- One link of a robot's track; 276,000 a year. Each must be replaceable alone.
- Datum: its own hinge axis and the track's inner edge. The next hinge is 7.9 mm on.
- Pin: 1.2 mm steel, 40.5 mm under a 1.8 mm head. It enters from the outside, with its head at 41 mm. A 1.4 mm knurl, 1.5 mm long under the head, must grip; the rest must turn freely.
- Sprocket: 20 teeth, 2.2 mm thick, tips at radius 27.4 mm, roots at 23.3 mm. Rings at 11.3 to 13.8 mm and 42 to 44.5 mm.
- Idler: radius 23.3 mm, with guiding edges at 17.5 mm (facing outward) and 39.2 mm (facing inward, radius 20 to 21 mm).
- Width up to 46 mm.
- Loads: 12 N pull; 27 N floor load under a wheel. Carpet, wood, dust.

At this number only moulding makes sense, and acetal gives a hinge that needs no oil. The link is 46 mm wide, with four fingers at one end and four knuckles at the other, 0.1 mm apart at each side. The knuckles total 18 mm in length, so 12 N over two 0.9 mm walls is under 1 MPa.

The fingers' bores are 1.25 mm, which the knurl bites into. The knuckles' bores are 1.4 mm and turn on the pin. They are set 0.1 mm off the hinge axis, so a taut track has its true 7.9 mm pitch.

A window from 10.2 to 14.8 mm admits the inner teeth; the outer ones run beyond the shoe's edge at 41.5 mm. Chamfers on these edges lead the teeth in. Two horns, 3.5 mm high, run between the idler's guiding edges.

A 4.4 mm grouser crosses the full width for grip, with slanted ribs behind it. The mould parts in the plane of the pins, and slides from both sides form the bores.

The model, in build123d:

```python
"""Track link."""

from functools import cache
from build123d import *

TRACK_W = 46
PITCH = 7.9
PIN_D = 1.2
PIN_BORE_D, PIN_FREE_D, BORE_MOUTH = 1.25, 1.4, 0.2  # the shank slips through the fingers, and turns in the next link's knuckles
FREE_BORE_SET = (PIN_FREE_D - PIN_D) / 2  # the pin bears on the bore's far side, so a taut track has its true pitch
KNUCKLE_R, KNUCKLE_PLAY = 1.6, 0.1
FINGERS = [(3.5, 9.3), (15.5, 20.5), (25, 31.3), (36.3, 41)]
SHOE_W, SHOE_L = 41.5, 6.1
SHOE_LEAD, BAR_LEAD = 0.8, (0.3, 0.6)  # chamfers under the edges that the teeth pass
WINDOW = (10.2, 14.8)  # the inner ring's teeth enter here
BAR_FROM, BAR_TO, LUG_FROM = 1.8, 3.6, 1.1
GROUSER_H, GROUSER_TOP, GROUSER_END_H = 4.4, 1.5, 1.2
GROUSER_NOTCHES, NOTCH_W, NOTCH_DEPTH = (11.5, 22.5, 33.5), 2.4, 0.5
RIB_W, RIB_H, RIB_FLARE, RIB_SLANT = 0.8, 2.1, 0.4, 1.6
HORNS, HORN_H, HORN_ROOT, HORN_TIP = (18.8, 37.7), 3.5, (1.8, 4), (1, 1.6)
HIGH = (Align.CENTER, Align.CENTER, Align.MAX)


def span(x0, x1, y0, y1):
    """A rectangle between two x and two y."""
    return Pos((x0 + x1) / 2, (y0 + y1) / 2) * Rectangle(x1 - x0, y1 - y0, mode=Mode.PRIVATE)


def knuckles():
    """The first knuckle lies inward of the first finger of the link before, the others between its fingers."""
    ends = [0.1] + [b for _, b in FINGERS[:-1]]
    return [(end + KNUCKLE_PLAY, a - KNUCKLE_PLAY) for end, (a, _) in zip(ends, FINGERS)]


def bore_mouths():
    """Where the pins enter the knuckles' and the fingers' bores: (x, y, diameter)."""
    return [(knuckles()[-1][1], FREE_BORE_SET, PIN_FREE_D), (FINGERS[-1][1], PITCH, PIN_BORE_D)]


@cache
def make_track_link():
    lean = (BAR_TO - BAR_FROM - GROUSER_TOP) / 2
    with BuildPart() as link:
        # Shoe, with its fingers and the tooth window
        with BuildSketch(Plane.XY.offset(-KNUCKLE_R)):
            add(span(0, SHOE_W, BAR_FROM, SHOE_L))
            add(span(*WINDOW, BAR_TO, PITCH), mode=Mode.SUBTRACT)
            add(span(SHOE_W, TRACK_W, LUG_FROM, BAR_TO))
            for a, b in FINGERS:
                add(span(a, b, BAR_TO, PITCH))
        extrude(amount=KNUCKLE_R)
        # Grouser, falling away at both ends
        with BuildSketch(Plane.YZ):
            Polygon((BAR_FROM, 0), (BAR_TO, 0), (BAR_TO - lean, GROUSER_H), (BAR_FROM + lean, GROUSER_H), align=None)
        extrude(amount=TRACK_W)
        with BuildSketch(Plane.XZ):
            with BuildLine():
                Polyline((TRACK_W, GROUSER_END_H), (TRACK_W, GROUSER_H), (SHOE_W - 1, GROUSER_H))
                RadiusArc((SHOE_W - 1, GROUSER_H), (TRACK_W, GROUSER_END_H), 8)
            make_face()
            Polygon((0, GROUSER_END_H), (FINGERS[0][0], GROUSER_H), (0, GROUSER_H), align=None)
            with Locations([(x, GROUSER_H - NOTCH_DEPTH / 2) for x in GROUSER_NOTCHES]):
                Trapezoid(NOTCH_W, NOTCH_DEPTH, 60, rotation=180)
        extrude(amount=-PITCH, mode=Mode.SUBTRACT)
        # Hinge barrels
        for a, b in FINGERS:
            with BuildSketch(Plane.YZ.offset(a)):
                with Locations((PITCH, 0)):
                    Circle(KNUCKLE_R)
            extrude(amount=b - a)
        for a, b in knuckles():
            with BuildSketch(Plane.YZ.offset(a)):
                Circle(KNUCKLE_R)
                add(span(0, BAR_FROM + lean, -KNUCKLE_R, KNUCKLE_R))
            extrude(amount=b - a)
        # A slanted rib round each finger, and one along the inner edge
        with BuildSketch():
            for a, b in FINGERS:
                foot, top = BAR_TO - lean, PITCH + RIB_W / 2
                Polygon((a - RIB_FLARE, foot), (b + RIB_FLARE, foot), (b - RIB_FLARE, top), (a - RIB_FLARE + RIB_SLANT, top), align=None)
                Polygon((a - RIB_FLARE + RIB_W, foot), (b + RIB_FLARE - RIB_W, foot), (b - RIB_FLARE - RIB_W + 0.1, top - RIB_W),
                        (a - RIB_FLARE + RIB_SLANT + RIB_W - 0.2, top - RIB_W), align=None, mode=Mode.SUBTRACT)
        extrude(amount=RIB_H)
        with BuildSketch():
            add(span(0, RIB_W, BAR_TO - lean, SHOE_L))
        extrude(amount=GROUSER_END_H)
        # Lead-ins for the teeth: on the faces that they drive, beside the window and at the outer edge
        for a, b in (WINDOW, (SHOE_W, TRACK_W)):
            with BuildSketch(Plane.YZ.offset(a)):
                Polygon((BAR_TO, BAR_LEAD[1] - KNUCKLE_R), (BAR_TO - BAR_LEAD[0], -KNUCKLE_R), (BAR_TO, -KNUCKLE_R), align=None)
            extrude(amount=b - a, mode=Mode.SUBTRACT)
        with BuildSketch(Plane.XZ.offset(-BAR_TO)):
            for x, into in ((WINDOW[0], -1), (WINDOW[1], 1), (SHOE_W, -1)):
                with BuildLine():
                    Polyline((x, SHOE_LEAD - KNUCKLE_R), (x, -KNUCKLE_R), (x + into * SHOE_LEAD, -KNUCKLE_R), close=True)
                make_face()
        extrude(amount=SHOE_L - BAR_TO, dir=(0, 1, 0), mode=Mode.SUBTRACT)
        # Guide horns
        for x in HORNS:
            for depth, size in ((KNUCKLE_R, HORN_ROOT), (KNUCKLE_R + HORN_H, HORN_TIP)):
                with BuildSketch(Plane.XY.offset(-depth)):
                    with Locations((x, PITCH / 2)):
                        Rectangle(*size)
            loft()
        # Pin bores
        with BuildSketch(Plane.YZ):
            with Locations((FREE_BORE_SET, 0)):
                Circle(PIN_FREE_D / 2)
            with Locations((PITCH, 0)):
                Circle(PIN_BORE_D / 2)
        extrude(amount=TRACK_W, mode=Mode.SUBTRACT)
        for x, y, d in bore_mouths():
            with Locations(Plane.YZ.offset(x) * Pos(y, 0)):
                Cone(d / 2, d / 2 + BORE_MOUTH, BORE_MOUTH, align=HIGH, mode=Mode.SUBTRACT)
    return link.part


result = make_track_link()
```
